Design the toothed wheel through which a hand lever charges a breaker's closing springs. It sits on a 40 mm shaft with a key 12 mm wide that stands 3 mm proud. Seen from the wheel's toothed end, each charge turns the shaft 184° anticlockwise to its latched position, against up to 176 N m. The lever's carrier has a bush of 55 mm bore, 20 mm long, which must run on the wheel beside the teeth; its pawl is 8 mm thick, with a nose cut to suit. The lever strokes 75°, and each stroke ends with the nose 84° behind the place where the key stands when latched. Springs pull the shaft through its last 4°, so the lever must let go 2° before the latch and then find nothing to push. One per breaker, 400 a year.

A full ring of teeth would let the lever drive the shaft hard into its latch. I cut only eleven, 20° apart, so a 75° stroke always gains at least three. The last driving face lies 82° behind the key, which ends the push 2° early. The 140° after it is bare, more than a whole stroke.

The faces are radial, from 29.5 to 34 mm radius, with 1.6 mm root radii. At 32 mm the torque makes 5.5 kN, roughly 285 MPa on the flat of the face, 8 mm wide and 2.4 mm high above the root radius, which takes up 2.1 mm in the 75° notch, and the pawl strikes it repeatedly. I therefore use 16MnCr5, case-hardened. The blank is turned, the teeth are milled and the keyway is broached. After hardening, bore and hub are ground. The hub is 54.95 mm across and 20.6 mm long, so the bush runs free endways.

The part in build123d (millimetres):

```python
"""Ratchet wheel. Its teeth end just past dead centre, so that the hand bar cannot drive the shaft into its latch."""

import math
from build123d import *

def polar(radius, angle):
    return Vector(radius * math.cos(math.radians(angle)), radius * math.sin(math.radians(angle)))


def heading(vector):
    return math.degrees(math.atan2(vector.Y, vector.X)) % 360


RUN = 0.05
KEY_ROOM = 3.3
KEY_EDGE = 0.5
CAM = Vector(75, 480)
CAM_SHAFT_D = 40
CAM_KEY_W = 12
KEY_ANGLE = 180
CAM_GEAR = (2.5, 48, 20)
IDLER_PINION = (2.5, 17, 20)
IDLER = CAM + polar(CAM_GEAR[0] * (CAM_GEAR[1] + IDLER_PINION[1]) / 2, -25)
CARRIER_BUSH, CARRIER_FLOAT = (60, 55, 20), 0.3  # cam gear and hand socket carry a pawl each, and run free on the hubs that they drive
RATCHET_R, RATCHET_ROOT, RATCHET_T, RATCHET_PITCH, RATCHET_TEETH = 34, 29.5, 8, 20, 11
PAWL_REACH = 36
GEAR_ANGLE = heading(IDLER - CAM) - 270
PAWLS = {"cam gear": (GEAR_ANGLE, 5.5), "hand socket": (60, 2)}  # where its pivot stands, and how far its nose is behind the last tooth when the springs are latched
Z = Vector(0, 0, 1)
ORIGIN = Vector(0, 0)
STANDING = (Align.CENTER, Align.CENTER, Align.MIN)
CUT = Mode.SUBTRACT


def outline(*corners):
    """A polygon. A corner is a point, (u, v), or, if it is rounded, (point, radius) or (u, v, radius)."""
    corners = [(c, 0) if isinstance(c, Vector) else c if isinstance(c[0], Vector) else (Vector(*c[:2]), sum(c[2:])) for c in corners]
    turns = []
    for k, (point, radius) in enumerate(corners):
        back, ahead = ((corners[n % len(corners)][0] - point).normalized() for n in (k - 1, k + 1))
        half = math.radians(back.get_angle(ahead)) / 2
        leg, crown = radius / math.tan(half), radius / math.sin(half) - radius
        turns.append([point + back * leg, point + (back + ahead).normalized() * crown, point + ahead * leg] if radius else [point])
    return closed(turns)


def closed(turns):
    """The face inside a chain of corners and three-point arcs that straight lines join."""
    arcs = [Edge.make_three_point_arc(*turn) for turn in turns if len(turn) == 3]
    lines = [Edge.make_line(a[-1], b[0]) for a, b in zip(turns, turns[1:] + turns[:1]) if (a[-1] - b[0]).length > 1e-6]
    with BuildSketch() as sketch:
        make_face(arcs + lines)
    return sketch.sketch


def blended(radius, *shapes):
    """The shapes as one outline, with its inside corners rounded."""
    with BuildSketch() as sketch:
        add(shapes)
        face = sketch.face()
        fillet([v for v in sketch.vertices() if sum(face.is_inside(Vector(v) + polar(0.2, angle)) for angle in range(3, 360, 10)) > 19], radius)
    return sketch.sketch


def rounded(u0, u1, v0, v1, radius):
    return outline((u0, v0, radius), (u1, v0, radius), (u1, v1, radius), (u0, v1, radius))


def disc(d):
    with BuildSketch() as sketch:
        Circle(d / 2)
    return sketch.sketch


def arc(radius, start, end):
    return [polar(radius, angle) for angle in (start, (start + end) / 2, end)]


def plate(sketch, thickness, mode=Mode.ADD):
    """Extrudes the sketch evenly to both sides."""
    extrude(sketch, amount=thickness / 2, both=True, mode=mode)


def layer(sketch, z0, z1, mode=Mode.ADD):
    extrude(Pos(0, 0, z0) * sketch, amount=z1 - z0, dir=Z, mode=mode)


def aim(point, way):
    return Location(Plane(Vector(point), z_dir=way))


def drill(d, *points, along=Z, depth=None):
    """Holes through all, or from the points to a depth."""
    with Locations(*[aim(point, along) for point in points]):
        Cylinder(d / 2, depth or 4000, align=STANDING if depth else Align.CENTER, mode=CUT)


def keyway_section(d, width, angle):
    return Rot(0, 0, angle) * rounded(0, d / 2 + KEY_ROOM, -width / 2, width / 2, KEY_EDGE)


def keyway(d=CAM_SHAFT_D, width=CAM_KEY_W, angle=KEY_ANGLE):
    """Broached through a hub of that bore."""
    plate(keyway_section(d, width, angle), 200, CUT)


def ratchet(carrier, teeth, pitch, land):
    last = sum(PAWLS[carrier]) + PAWL_REACH
    row = [corner for k in range(teeth) for corner in ([polar(RATCHET_ROOT, last + k * pitch)], arc(RATCHET_R, last + k * pitch, last + k * pitch + land))]
    return blended(1.6, closed(row[1:] + [arc(RATCHET_ROOT, last + teeth * pitch, last + 360)]))


hand = 1
rim = ratchet("hand socket", RATCHET_TEETH, RATCHET_PITCH, 2)

half = CARRIER_BUSH[2] / 2 + CARRIER_FLOAT
with BuildPart() as part:
    layer(rim or disc(2 * RATCHET_R), *sorted((hand * half, hand * (half + RATCHET_T))))
    plate(disc(CARRIER_BUSH[1] - RUN), 2 * half)
    drill(CAM_SHAFT_D, ORIGIN)
    keyway()

result = part.part
```
